We need an electrical bridge from a metal post to two thin coats of carbon grease, one on each side of a clear plate. The plate is part of a display insect's body, and the current stays below 1 mA at 3.5 kV.

The plate is 7 mm wide and 2.5 mm thick. The post, 1.6 mm in diameter, passes through the middle of its width. Take the post's axis and the plate's outer face as zero. On both side faces the grease covers a band along the plate from 2.0 mm on one side of the post to 0.6 mm on the other, and reaches from the inner edge to 2 mm toward the outer face. A taut film 0.04 mm thick lies against the inner face and must not be nicked.

Either a nut or the post's 2.6 mm collar touches the bridge at the outer face. The same piece should fit either way round. Twelve a year.

The bridge has to wrap three faces of a small plate and add almost no height under a nut. Copper foil 0.05 mm thick with conductive adhesive does that. It is cut flat and folded round the plate by hand.

- **Width:** 4 mm, centred on the post. It reaches 2 mm each way, so it covers the grease band whichever way round it is fitted.
- **Legs:** 2 mm up each side. They stop 0.5 mm short of the inner face, which keeps the foil's edge off the film.
- **Contact:** the grease overlaps each leg by 1.5 mm over 2.6 mm, about 4 mm², ample for less than 1 mA.
- **Hole:** 1.7 mm, so the foil slips over the post but still lies on the 2.6 mm collar, or under the nut.

The folds have an inside radius of 0.05 mm, tight enough for the foil to lie close to the plate's edges.

The part in OpenSCAD (millimetres):

```openscad
// Contact tape. Folded over a plate's outer face, z = 0, and up both its sides; the terminal passes through it.

$fn = 96;
eps = 0.01;

BODY_W = 7;
TERMINAL_D = 1.6;
GLUE_GAP = 0.1;
TAPE_T = 0.05;
TAPE_W = 4;
TAPE_LEG = 2;
TAPE_R = 0.05;

// Rectangle from y = bottom to y = top, its two lower corners rounded
module round_bottom(width, bottom, top, r) {
    hull() {
        for (side = [-1, 1])
            translate([side * (width / 2 - r), bottom + r])
                circle(r);
        translate([-width / 2, bottom + r])
            square([width, top - bottom - r]);
    }
}

module fold() {
    difference() {
        round_bottom(BODY_W + 2 * TAPE_T, -TAPE_T, TAPE_LEG, TAPE_R + TAPE_T);
        round_bottom(BODY_W, 0, TAPE_LEG + eps, TAPE_R);
    }
}

module tape() {
    difference() {
        rotate([90, 0, 90])
            linear_extrude(TAPE_W, center = true)
                fold();
        translate([0, 0, -TAPE_T - eps])
            cylinder(h = TAPE_T + 2 * eps, r = (TERMINAL_D + GLUE_GAP) / 2);
    }
}

tape();
```
